A sputtering power supply changes its voltage range by moving a copper bar between brass posts. This part carries the posts above the case floor.

- Datum: the part's centre in plan, in mm.
- Four posts, each 24 × 10 mm and 15 mm high, lie along x. Each has two M4 through threads, at (14, 0) and (28, 0); (14, 30) and (0, 30); (14, −30) and (0, −30); (−16, 0) and (−30, 0).
- Screws from above fill the top 7.5 mm of these threads. Tightening them must not turn a post.
- Four insulating pillars, 70 mm high with M4 threads in their tops, stand at (±31, ±48).
- Voltage: 2,200 V from posts to case, 1,220 V between posts, at 25 kHz.
- An earthed wall stands at x = 61 and a transformer at x = −53.
- Posts, bar and screws weigh 0.15 kg and see 3 g in transport.
- Air is clean and dry, up to 41 °C.
- 300 a year.

The plate has to hold four live posts rigidly and insulate them from each other and from the case. I mill it from 5 mm G10. This glass-epoxy sheet insulates well and does not creep under tight screws as a soft thermoplastic would. At 300 a year a flat milled piece needs no mould.

Each post gets two 4.5 mm holes, so two screws from below stop it turning. Through 5 mm of plate, an M4 × 10 screw enters the post by 5 mm and ends 2.5 mm short of the screws from above.

At the given positions the posts stand at least 20 mm apart, face to face, for 1,220 V. The load is slight: 0.15 × 3 × 9.81 = 4.4 N.

The outline is 76 × 110 mm. It takes in all the posts and leaves 4.75 mm of laminate between each pillar hole and the edges. The earthed wall is still 23 mm away.

CAD program (CadQuery, mm):

```python
"""Tap plate."""

import cadquery as cq

CLEAR = {3: 3.4, 4: 4.5, 5: 5.5, 6: 6.6}
TAP_SIZE = (76, 110)
TAP_SPAN = (62, 96)
TAP_COMMON = (14, 0)
TAP_REACH = 30
TAP_LUG_OFF = 14
LAMINATE_T = 5


def shift(points, dx, dy):
    return [(x + dx, y + dy) for x, y in points]


TAPS = [TAP_COMMON] + shift([(0, TAP_REACH), (-TAP_REACH, 0), (0, -TAP_REACH)], *TAP_COMMON)
TAP_LUGS = shift(TAPS[:1], TAP_LUG_OFF, 0) + shift(TAPS[1:], -TAP_LUG_OFF, 0)


result = (
    cq.Workplane("XY")
    .box(*TAP_SIZE, LAMINATE_T, centered=(True, True, False))
    .edges("|Z")
    .fillet(5)
    .faces(">Z")
    .workplane(origin=(0, 0, 0))
    .rarray(*TAP_SPAN, 2, 2)
    .hole(CLEAR[4])
    .faces(">Z")
    .workplane(origin=(0, 0, 0))
    .pushPoints(TAPS + TAP_LUGS)
    .hole(CLEAR[4])
)
```
